- Keeps a battery from sliding sideways into a spinning shaft in a model car.
- Datum: a point on the floor plate's upper face, below the shaft; x toward the battery, y along the car.
- Battery: hard case, 270 g, 25 high; its flank lies at x = 12.
- Shaft: 6 mm, centre 22 above the plate.
- Strap slots in the plate, close to the battery's flank, leave y = -25.5 to 25.5 free.
- Plate: aluminium, 4 thick; nothing may stand out below it.
- Load: 30 N sideways from the battery in a knock.
- One a year.

A low wall is all this takes, so it is a piece of 6061 flat bar, sawn to 44 x 12 x 6 and tapped. Nothing else is machined.

At 12 high it catches almost half the battery's flank, and stays 7 mm below the shaft. It fills x = 6 to 12, and its 44 mm fit between the strap slots.

Two M3 threads, 32 apart and 8 deep, take countersunk screws from below, which lie flush under the plate. If the battery pushes with 30 N at the top edge, the screws see 30 x 12 / 3 = 120 N between them, which M3 threads in aluminium hold easily.

The model, in build123d:

```python
"""Battery fence. Its origin is the middle of its foot, which lies at x = 9, y = 0 from the brief's datum."""

from functools import cache
from build123d import *

M3 = 3
POST_TAP = 8
FENCE, FENCE_PITCH = (6, 44, 12), 32  # keeps the pack off the centre shaft
CUT = Mode.SUBTRACT
Z = (0, 0, 1)


def block(x0, x1, y0, y1, z0, z1, mode=Mode.ADD):
    with Locations(((x0 + x1) / 2, (y0 + y1) / 2, (z0 + z1) / 2)):
        Box(abs(x1 - x0), abs(y1 - y0), abs(z1 - z0), mode=mode)


def boss(start, way, d, length, mode=Mode.ADD):
    with Locations(Plane(start, z_dir=way).location):
        Cylinder(d / 2, length, align=(Align.CENTER, Align.CENTER, Align.MIN), mode=mode)


def hole(start, way, d, depth):
    boss(start, way, d, depth, CUT)


@cache
def make_battery_fence():
    w, l, h = FENCE
    with BuildPart() as fence:
        block(-w / 2, w / 2, -l / 2, l / 2, 0, h)
        for side in (-1, 1):
            hole((0, side * FENCE_PITCH / 2, 0), Z, M3, POST_TAP)
    return fence.part


result = make_battery_fence()
```
